- Joins an autosampler's air needle to its two guide rods. A spring drives it down until a sleeve below it lands on a vial's cap.
- Datum: air needle axis, and the underside of the needle hub's flange; x right, y rearward.
- Hub: 10 mm flange, 8 mm stem reaching 18 mm down, with an M8 x 0.5 thread from 10.5 mm down. The 10 mm sleeve screws onto it from below and must lock the hub.
- Guide rods: 4.96 mm, at (-8.5, 7) and (-8.5, 30), ending 8 mm below the datum, with an M3 thread in each end.
- Spring: 9.2 mm outside, round the front rod, pressing at datum height with up to 39 N. The rods lift the block against it.
- A cap pushes back with up to 34 N.
- Moving parts nearby leave x from -16.5 mm, and y from -12 to 42 mm.
- Solvent may drip on it. 400 a year.

The block ties three upright parts together, so it is a plain bar, 21 x 43 mm, with holes from above and below.

Its 12 mm thickness comes from the hub. The thread starts 10.5 mm under the flange, so in a thinner block than that the sleeve would run out of thread before it clamped. At 12 mm it pulls the flange down tight, and one joint holds hub, sleeve and block.

The rods stand in 5 mm sockets 8 mm deep, on a 4 mm web. Screws from below draw them onto it, so the sockets' floors set their height. When the rods lift the block, the screw heads carry the spring's force. Even on one head that is 39 N / 16 mm² = 2.4 MPa, little for acetal, which also stands the solvents and is quickly milled from plate.

The left edge, at x -14, gives the spring its full seat and stays 2.5 mm clear of the moving parts. At the front the bar ends at y -7, with 5 mm to spare.

The model, in FreeCAD:

```python
"""Stripper block, in the autosampler's coordinates: the brief's datum lies at (0, 300, 212)."""

import FreeCAD as App
import Part
from FreeCAD import Vector

NEEDLE_Y = 300
CARRIAGE_X = (-57, 7)
GUIDES = [(-8.5, 307), (-8.5, 330)]
STRIPPER_Z = (200, 212)
GUIDE_END = 204
UP = Vector(0, 0, 1)
DOWN = Vector(0, 0, -1)

GUIDE_ROD_SCREWS = [Vector(*g, STRIPPER_Z[0]) for g in GUIDES]


def block(x, y, z):
    return Part.makeBox(x[1] - x[0], y[1] - y[0], z[1] - z[0], Vector(x[0], y[0], z[0]))


def drill(places, d, depth=8, way=DOWN):
    return [Part.makeCylinder(d / 2, depth, p, way) for p in places]


stripper = block((-14, CARRIAGE_X[1]), (NEEDLE_Y - 7, GUIDES[1][1] + 6), STRIPPER_Z)
holes = drill([Vector(*g, STRIPPER_Z[1]) for g in GUIDES], 5, STRIPPER_Z[1] - GUIDE_END)
holes += drill(GUIDE_ROD_SCREWS, 3.4, way=UP)
holes += drill([Vector(0, NEEDLE_Y, STRIPPER_Z[1])], 8.1, 15)
for hole in holes:
    stripper = stripper.cut(hole)

result = stripper.removeSplitter()
Part.show(result)
```
